A small servo needs a lower lid that covers its circuit board and ties the housing together. Positions are from the output axis, x toward the tail; z is measured from the lid's outer face.

1. The housing above begins at z 7.5, with an outline from x −10 to 27.5 and y ±10, its two nose corners rounded to a radius of 8.
2. The board is 0.8 thick with its underside at z 2.5. It spans x −8.75 to 21.2 and y ±8.75, with cutouts round the screws and the front bolts. Parts up to 1 mm high hang below it, and its status lamp must be visible.
3. Two 1.7 mm thread-forming screws come from the opposite side at (10.3, −8) and (13.5, 8); their tips reach z 14.
4. M2 bolts pass at (5.8, ±8) and (25, ±7.7).
5. The housing has channels up to z 19.3 at the screws, 3.9 wide, and at the tail bolts, 4.7 wide.
6. Brackets 2.3 thick lie under the tail's corners beyond x 22.7. Some servos have clips there instead, each with a cone 3.16 wide and 0.35 high that snaps into the lid at the tail bolt.
7. Two sockets, 8.4 wide, stand on the board at x 17, from z 3.3 to 8.3. The outer one reaches y −9.85. Their plugs come from the −y side, above the lid's rim.

Quantity: 48,000 a year.

The lamp has to show through and the screws need something tough to bite in, so the lid is clear polycarbonate, injection-moulded.

The screws end at z 14, far above the lid's rim. I let four posts grow from the lid up the housing's channels to z 19.3. Two of them, 3.8 mm thick, give the screws 5.3 mm of thread. The other two are sleeves for the tail bolts. Their bores widen downward as the outsides do, which keeps the wall at about 1.1 mm for the full height, so it fills and cools evenly.

The floor is 1.15 mm thick and leaves 1.35 mm for the parts under the board. Four small ledges carry the board at z 2.5. The tail is stepped up by 2.3 mm from x 22.5 for the brackets, and a window in the side wall makes room for the outer socket. At the step, the tail bolts' holes open into 3.2 mm cones for the clips. A shallow ring on the outer face has no function.

The model, in CadQuery:

```python
"""Clear cover."""

import math
import cadquery as cq

DRAFT = 0.6
NOSE = 10
TAIL = 27.5
HALF = 10
NOSE_R = 8
CASE_WALL = 1.1
CLEAR_FLOOR = 1.15
CLEAR_TOP = 7.5
SEAM = 19.3
ROW, TAIL_ROW = 8, 7.7
NOTCH_X, TAIL_X = 5.8, 25
NOTCH_HOLES = [(NOTCH_X, -ROW), (NOTCH_X, ROW)]
TAIL_HOLES = [(TAIL_X, -TAIL_ROW), (TAIL_X, TAIL_ROW)]
CASE_SCREWS = [(10.3, -ROW), (13.5, ROW)]
STEP_X = 22.5
CLEAR_STEP = 2.3
POST_D, POST_HOLE, SCREW_POST_D = 4.6, 2.1, 3.8
NOTCH_BOSS = 4.3
CASE_PILOT = 1.5
PILOT_FLOOR = 12
FACE_RING, FACE_RING_W = 8, 0.6
CLIP_SEAT = 3.2
MOTOR_L = 15
MOTOR_FACE = 18.3
BOARD_T = 0.8
BOARD_TOP = MOTOR_FACE - MOTOR_L
BOARD_END = 21.2
WINDOW_SILL = BOARD_TOP - 0.1
SOCKET_W = 8.4
SOCKET_T = 3.2
BAY_Y = -3.4
SOCKETS = [(17, BAY_Y - 0.05 - SOCKET_T * k) for k in (0.5, 1.5)]


def slope(height, draft=DRAFT):
    """How far a drafted wall leans over a height."""
    return height * math.tan(math.radians(draft))


def block(x0, x1, y0, y1, z0, z1):
    return cq.Workplane().box(x1 - x0, y1 - y0, z1 - z0, centered=False).translate((x0, y0, z0))


def notches(places, d):
    """Round-ended notches that open to the nearer side of the servo."""
    return (
        cq.Workplane(origin=(0, 0, CLEAR_FLOOR))
        .pushPoints([(x, y + math.copysign(2, y)) for x, y in places])
        .slot2D(4 + d, d, 90)
        .extrude(CLEAR_TOP - CLEAR_FLOOR, taper=DRAFT)
    )


def pegs(places, d, start, end, draft=DRAFT):
    """Round pegs along z; with positive draft they narrow toward the end."""
    height = abs(end - start)
    peg = cq.Solid.makeCone(
        d / 2, d / 2 - slope(height, draft), height,
        cq.Vector(0, 0, start), cq.Vector(0, 0, math.copysign(1, end - start)),
    )
    return cq.Workplane().pushPoints(places).eachpoint(lambda loc: peg.moved(loc), True)


def case_outline(z, inset, tail_r):
    x0, x1, y = inset - NOSE, TAIL - inset, HALF - inset
    r = NOSE_R - inset
    return (
        cq.Workplane(origin=(0, 0, z))
        .moveTo(x0 + r, -y)
        .lineTo(x1 - tail_r, -y)
        .tangentArcPoint((x1, tail_r - y), relative=False)
        .lineTo(x1, y - tail_r)
        .tangentArcPoint((x1 - tail_r, y), relative=False)
        .lineTo(x0 + r, y)
        .tangentArcPoint((x0, y - r), relative=False)
        .lineTo(x0, r - y)
        .tangentArcPoint((x0 + r, -y), relative=False)
        .close()
        .val()
    )


def case_block(floor, inset=0):
    """The case outline from CLEAR_TOP down to a floor, narrowing downward."""
    lean = slope(CLEAR_TOP - floor)
    wires = [case_outline(floor, inset + lean, 0.6 - lean), case_outline(CLEAR_TOP, inset, 0.6)]
    return cq.Workplane(obj=cq.Solid.makeLoft(wires, ruled=True))


board_z = BOARD_TOP - BOARD_T

cover = case_block(0).faces("<Z").edges().fillet(0.5)
cover = cover.cut(block(STEP_X, TAIL + 2, -HALF - 2, HALF + 2, 0, CLEAR_STEP))

cavity = (
    case_block(CLEAR_FLOOR, CASE_WALL)
    .cut(block(STEP_X - CASE_WALL, TAIL, -HALF, HALF, 0, CLEAR_STEP + CASE_WALL))
    .cut(notches(NOTCH_HOLES, NOTCH_BOSS))
    .cut(notches(TAIL_HOLES, POST_D + 0.15))
    .cut(notches(CASE_SCREWS, SCREW_POST_D + 0.15))
)
for ledge in (
    (-NOSE, -NOSE + 2, -1.5, 1.5),
    (BOARD_END - 0.7, STEP_X, -1.5, 5),
    (-1, 2, HALF - 2, HALF),
    (-1, 2, -HALF, 2 - HALF),
):
    cavity = cavity.cut(block(*ledge, 0, board_z))  # the board lies on these
cover = cover.cut(cavity)

window_h = CLEAR_TOP - WINDOW_SILL
window_w, window_d = SOCKET_W + 0.3, HALF + 1 - ROW
socket_window = (
    cq.Workplane(origin=(SOCKETS[1][0], -(HALF + 1 + ROW) / 2, WINDOW_SILL))
    .rect(window_w, window_d)
    .workplane(offset=window_h)
    .rect(window_w + 2 * slope(window_h), window_d + 2 * slope(window_h))
    .loft(ruled=True)
)
face_ring = cq.Workplane().circle(FACE_RING / 2).circle(FACE_RING / 2 - FACE_RING_W).extrude(0.25)
pilots = (
    cq.Workplane(origin=(0, 0, PILOT_FLOOR))
    .pushPoints(CASE_SCREWS)
    .circle(CASE_PILOT / 2)
    .extrude(SEAM - PILOT_FLOOR)
)

cover = (
    cover.cut(socket_window)
    .union(pegs(TAIL_HOLES, POST_D, CLEAR_TOP, SEAM))
    .union(pegs(CASE_SCREWS, SCREW_POST_D, CLEAR_TOP, SEAM))
    .cut(pegs(NOTCH_HOLES, POST_HOLE, 0, CLEAR_TOP, -DRAFT))
    .cut(pegs(TAIL_HOLES, POST_HOLE, SEAM, 0, -DRAFT))
    .cut(pegs(TAIL_HOLES, CLIP_SEAT, CLEAR_STEP, CLEAR_STEP + 0.5, 45))
    .cut(face_ring)
    .cut(pilots)
    .cut(pegs(CASE_SCREWS, CASE_PILOT, PILOT_FLOOR, 0, -DRAFT))
)

result = cover
```
